People need to see which way to turn the key on our outdoor charger. The key stands upright when locked and turns 90° toward the housing's front to unlock. Design the label that marks both positions.

Datum: lock axis on the housing's side; x toward the wall, y up, mm. The lock sits in a round recess, 25.3 across at the surface. Around it the side is flat plastic for at least 35 toward the front and 19 upward, where it starts to round off toward the top with a 32 mm radius. Below, another part begins at y −21. Each mark needs about 9 × 9. Sun, rain, −30 to 50 °C, stuck on by hand, 20,000 a year.

Only a quarter of the circle carries information, so the label is a piece of a ring and not a full one. It starts just past upright and ends just past horizontal on the front side. The overlaps, 6 mm beyond the vertical and 4.5 mm below the horizontal, leave room to centre a mark on each key position.

The inner radius is 13 mm, about 0.4 mm outside the recess, so the film does not hang over the edge. The outer radius is 22.5 mm, which gives a band 9.5 mm wide for the marks. Its top 3.5 mm lies on the rounding, which falls away by only 3.5² / (2 × 32) = 0.2 mm there, so the film can follow it.

The inner curve also helps placing: the worker lines it up with the recess by eye. The material is self-adhesive polyester film, 0.2 mm thick, cut on a steel-rule die.

The part in FreeCAD (millimetres):

```python
"""Lock label."""

import FreeCAD as App
import Part
from FreeCAD import Vector

LOCK_RECESS = 25
LABEL = 0.2

label = Part.makeCylinder(22.5, LABEL)
label = label.cut(Part.makeCylinder(LOCK_RECESS / 2 + 0.5, LABEL))
label = label.common(Part.makeBox(36, 34.5, LABEL, Vector(-30, -4.5, 0)))

result = label.removeSplitter()
Part.show(result)
```
